A motor's front bearing has to be held against 175 N of forward spring thrust, and kept clear of coarse dirt, by a cover that lies flush in the motor's mounting pilot. It sits in a recess 85.4 mm across and 3.05 mm deep, with four tapped M4 holes on a 72 mm circle, and bears on a ring of 51.8 mm outside and 45 mm inside diameter that stands 0.05 mm above the recess's floor. A 25 mm shaft turns through its middle; nothing, including the 7.5 mm countersunk screw heads, may stand out of the recess, and 3,000 are needed a year.

A flat disc of 2.5 mm DC01 sheet does the job. The ring leaves it only 3.00 mm of depth, and cold-rolled 3 mm sheet may measure 3.15 mm, so a 3 mm disc could stand 0.15 mm out of the recess. Sheet of 2.5 mm measures at most about 2.6 mm, and the disc lies roughly 0.5 mm below the pilot's face. I laser cut it, then drill and countersink it in a jig, and zinc plate it.

The disc is 85 mm across, with 0.2 mm of play all round. The ring stands 0.05 mm proud, so the four screws spring the plate down on it and clamp the bearing without a gap. The 175 N of thrust is only 44 N a screw, and bends a 2.5 mm plate by only about 0.01 mm, so the clamp holds.

The bore is 26 mm, which leaves 0.5 mm round the turning shaft. It keeps out chips but does not seal against water. The screw holes are 4.5 mm, with 90° countersinks 8 mm across that set the heads 0.05 mm below the surface.

CAD program (CadQuery, mm):

```python
"""Bearing retainer."""

import cadquery as cq

M4_CLEAR = 4.5
RETAINER_D, RETAINER_T, RETAINER_BORE = 85, 2.5, 26  # 3 mm sheet may measure 3.15, and the ring leaves only 3.00
RETAINER_CIRCLE, RETAINER_SCREWS, RETAINER_SINK = 72, 4, 8

result = (
    cq.Workplane("XY")
    .circle(RETAINER_D / 2)
    .circle(RETAINER_BORE / 2)
    .extrude(RETAINER_T)
    .faces(">Z")
    .workplane(origin=(0, 0, RETAINER_T))
    .polarArray(RETAINER_CIRCLE / 2, 0, 360, RETAINER_SCREWS)
    .cskHole(M4_CLEAR, RETAINER_SINK, 90)
)
```
